This small part keeps a belt pulley from creeping off its reducer shaft.

- Datum: the pulley's outer end face, flat from the bore outward to 37 mm diameter.
- Pulley bore 14 mm with a 0.5 mm lead-in. A keyway 5 mm wide is open at the face and reaches 9.3 mm from the axis; the key must not work out.
- The shaft ends 1.5 mm below the face. It has an M5 thread, 12.5 mm deep, on its axis.
- Side thrust from the belt: about 80 N, a tenth of its peak pull. The assembly turns at 600 rpm and reverses every cycle.
- It must run centred without a locating rim, and come off with a hand tool.
- Quantity: 200 a year.

The part must bridge the bore and the open keyway, so its diameter is 22 mm. That covers the keyway's 9.3 mm reach and leaves a ring about 3.5 mm wide on the pulley's face. Because the shaft ends 1.5 mm short, the screw clamps the pulley against its shoulder and not the washer against the shaft.

A 5.5 mm hole alone would let the washer sit off centre. I give it a 90° countersink, 11.2 mm across, and the M5 × 16 screw's cone centres it on the shaft's thread. The thickness of 4 mm leaves 1.15 mm of straight hole under the cone, and 10.5 mm of screw for the thread.

It is turned from C45 bar, faced and blackened. Steel keeps the screw from sinking into its seat as the drive reverses.

CAD program (build123d, mm):

```python
"""Small end washer."""

from collections import namedtuple
from build123d import *

Reducer = namedtuple("Reducer", "body pilot spigot circle bolt shaft shoulder reach length key key_l end")
SIZE_60 = Reducer(60, 40, 3, 52, 5, 14, 9, 37, 80, 5, 20, 5)
END_WASHER_T = {8: 5.5, 5: 4}
CLEAR = {3: 3.4, 4: 4.5, 5: 5.5, 6: 6.6, 8: 9, 10: 11, 12: 13.5, 20: 22}
LEAD_IN = 0.5


def outline(*points, r=0):
    """A flat outline through the points, with rounded corners."""
    with BuildSketch() as sketch:
        Polygon(*points, align=None)
        if r:
            fillet(sketch.vertices(), r)
    return sketch.sketch


def turned(*profile, mode=Mode.ADD):
    """Revolves a profile of (radius, z) about Z."""
    revolve(Plane.XZ.location * outline(*profile), Axis.Z, mode=mode)


def end_washer_profile(reducer):
    r, t, hole, head = reducer.shaft / 2 + 4, END_WASHER_T[reducer.end], CLEAR[reducer.end] / 2, 1.12 * reducer.end
    return [(hole, 0), (r, 0), (r, t - LEAD_IN), (r - LEAD_IN, t), (head, t), (hole, t - head + hole)]


profile = end_washer_profile(SIZE_60)

with BuildPart() as piece:
    turned(*profile)

result = piece.part
```
